Inside a welding robot's elbow, the forearm turns in a crossed roller bearing of 130 mm outside diameter, and this part holds the bearing's outer ring in its seat against a tilting moment of up to 1,030 N m. Taking the outer ring's rear face as zero, the aluminium housing's face lies 0.2 mm deeper and has eight M5 threads on a 143 mm circle, in a recess of 155.4 mm diameter; the bearing's turning inner ring reaches out to 103 mm diameter. Behind the bearing a gear turns with the forearm, 100 mm in diameter up to 12 mm from zero and 136 mm beyond that, all of it in oil, and 1,500 robots are built a year.

The bearing ring stands 0.2 mm proud of the housing, so a flat ring screwed to the housing nips the bearing before it can touch anything else. C45 is stiff enough for this, and the part is simply turned and then drilled in a jig.

It is 155 mm outside, which drops into the 155.4 mm recess. The 118 mm bore overlaps the bearing's outer ring by 6 mm all round. It also stays 7.5 mm clear of the inner ring and 9 mm clear of the gear's hub.

Thickness is limited by the gear: 6 mm of ring and a 5 mm screw head make 11 mm, 1 mm short of the gear's large diameter. The moment lifts the bearing's edge, 130 mm across, with 4 × 1,030 / (8 × 0.130) = 4.0 kN at the worst screw. The screws pull outside that edge, and about 2 kN on each is enough to dish the ring by the 0.2 mm, until its rim rests on the housing. The rim is then the fulcrum, 12.5 mm from the bearing's edge and 6 mm from the screw, so the screw needs up to 4.0 × 12.5 / 6 = 8.3 kN. That is under the roughly 10 kN to which a class 12.9 M5 is tightened, but not by much, so the screws are tightened with a torque wrench. The eight holes are 5.5 mm.

The model, in CadQuery:

```python
"""J4 clamp ring, for the bearing in which the forearm turns.

Z runs along the forearm's axis, from the gear toward the bearing. The rear face of the bearing's outer ring, zero in the brief, is at Z = 240.
"""

import cadquery as cq

LEAD_IN = 0.5
CLEAR = {3: 3.4, 4: 4.5, 5: 5.5, 6: 6.6, 8: 9, 10: 11, 12: 13.5, 16: 18}
J4_BEARING_X = 240

result = (
    cq.Workplane("XY", origin=(0, 0, 234))
    .circle(155 / 2)
    .circle(118 / 2)
    .extrude(J4_BEARING_X - 234)
    .edges("%CIRCLE")
    .chamfer(LEAD_IN)
    .faces(">Z")
    .workplane(origin=(0, 0, J4_BEARING_X))
    .polarArray(143 / 2, 0, 360, 8)
    .hole(CLEAR[5])
)
```
